This roller carries and guides one front corner of a rail shuttle. It runs on a galvanised steel angle whose top is 45 mm wide and has a row of holes along its middle, 12 mm across the rail. The top's inner edge is square; its outer edge is bent down, with an outside radius of 5 mm. The axle is an M8 screw, 20 mm above the rail's top. Two sealed bearings, 8 x 22 x 7 mm, sit on it with a 40 mm sleeve between their inner rings. Expect 250 N downward, and up to 190 N sideways on a cross slope. Fittings outside the rail reach up to 15 mm below its top, and the frame begins 45 mm from the rail's centre line. It works ungreased in dust, sun and rain; 400 are made yearly.

Nylon runs dry on zinc and spares the rail's coating. At 400 a year I turn it from PA6 bar; a section this thick would also mould badly.

The axle's height fixes a 40 mm tread. The groove is 46 mm wide for the 45 mm rail, so it guides with 0.5 mm of play at the rail's square edge. At the bent edge the flange meets the rail 4.4 mm down, where the bend and the flange's slope leave 1.1 mm. Flanges of 64 mm reach 12 mm below the rail's top and miss the fittings by 3 mm. Their inner faces slope outward by 1.5 mm, to lead the rail in. A waist 15 mm wide divides the tread, so that it straddles the rail's 12 mm holes and stays 0.4 mm clear of them when the roller drifts by its full 1.1 mm. With a waist of 10 mm the tread's inner edges would run 1 mm over the holes on each side, and up to 2.1 mm with the drift, and the punched edges would scrape the nylon. The roller is 60 mm long and stays 15 mm clear of the frame.

PA6 swells outdoors. The bearing seats are therefore 21.8 mm, a tight press on 22 mm. Each shoulder lies 0.4 mm behind its bearing, so the roller can grow 0.8 mm in length before it loads them.

The part in build123d (millimetres):

```python
"""Grooved roller."""

import math
from build123d import *

ROLLER_L = 60
ROLLER_D = 40
ROLLER_FLANGE_D = 64
ROLLER_GROOVE = 46
ROLLER_RECESS = 3
ROLLER_WAIST_W, ROLLER_WAIST_D, ROLLER_BORE = 15, 32, 18  # the waist clears the rail's holes of 12, however the roller drifts
SMALL_BEARING = (8, 22, 7)  # 608-2RS, sealed on both sides
ROLLER_SEAT, ROLLER_FLOAT = SMALL_BEARING[1] - 0.2, 0.4  # unfilled nylon swells outdoors: a tighter press fit, and room behind each bearing
ROLLER_SLEEVE_L = ROLLER_L - 2 * (ROLLER_RECESS + SMALL_BEARING[2])


def outline(*corners):
    """A closed sketch through corners (u, v), or (u, v, radius) where one is rounded."""
    points, runs = [Vector(*c[:2]) for c in corners], []
    for k, (corner, p) in enumerate(zip(corners, points)):
        if len(corner) < 3:
            runs.append([p])
            continue
        a, b = (points[k - 1] - p).normalized(), (points[(k + 1) % len(points)] - p).normalized()
        half, r = math.acos(a.dot(b)) / 2, corner[2]
        runs.append([p + a * (r / math.tan(half)), p + (a + b).normalized() * (r / math.sin(half) - r), p + b * (r / math.tan(half))])
    edges = [Edge.make_three_point_arc(*run) for run in runs if len(run) == 3]
    edges += [Edge.make_line(a[-1], b[0]) for a, b in zip(runs, runs[1:] + runs[:1]) if (a[-1] - b[0]).length > 1e-6]
    return Face(Wire(edges))


def turn(*corners, mode=Mode.ADD):
    """Revolves an outline of (radius, z) about Z."""
    revolve(Plane.XZ * outline(*corners), Axis.Z, mode=mode)


def roller_bore():
    """Half of the bore: a seat for a 608 at each end."""
    seat, floor = ROLLER_SEAT / 2, ROLLER_SLEEVE_L / 2 - ROLLER_FLOAT
    return [(seat + 0.5, ROLLER_L / 2), (seat, ROLLER_L / 2 - 0.5), (seat, floor), (ROLLER_BORE / 2, floor)]


def grooved_tread():
    return [(ROLLER_WAIST_D / 2, ROLLER_WAIST_W / 2), (ROLLER_D / 2, ROLLER_WAIST_W / 2), (ROLLER_D / 2, ROLLER_GROOVE / 2),
            (ROLLER_FLANGE_D / 2, ROLLER_GROOVE / 2 + 1.5), (ROLLER_FLANGE_D / 2, ROLLER_L / 2 - 1), (ROLLER_FLANGE_D / 2 - 1, ROLLER_L / 2)]


tread = grooved_tread()

with BuildPart() as wheel:
    half = tread + roller_bore()
    turn(*half, *((r, -z, *rest) for r, z, *rest in half[::-1]))

result = wheel.part
```
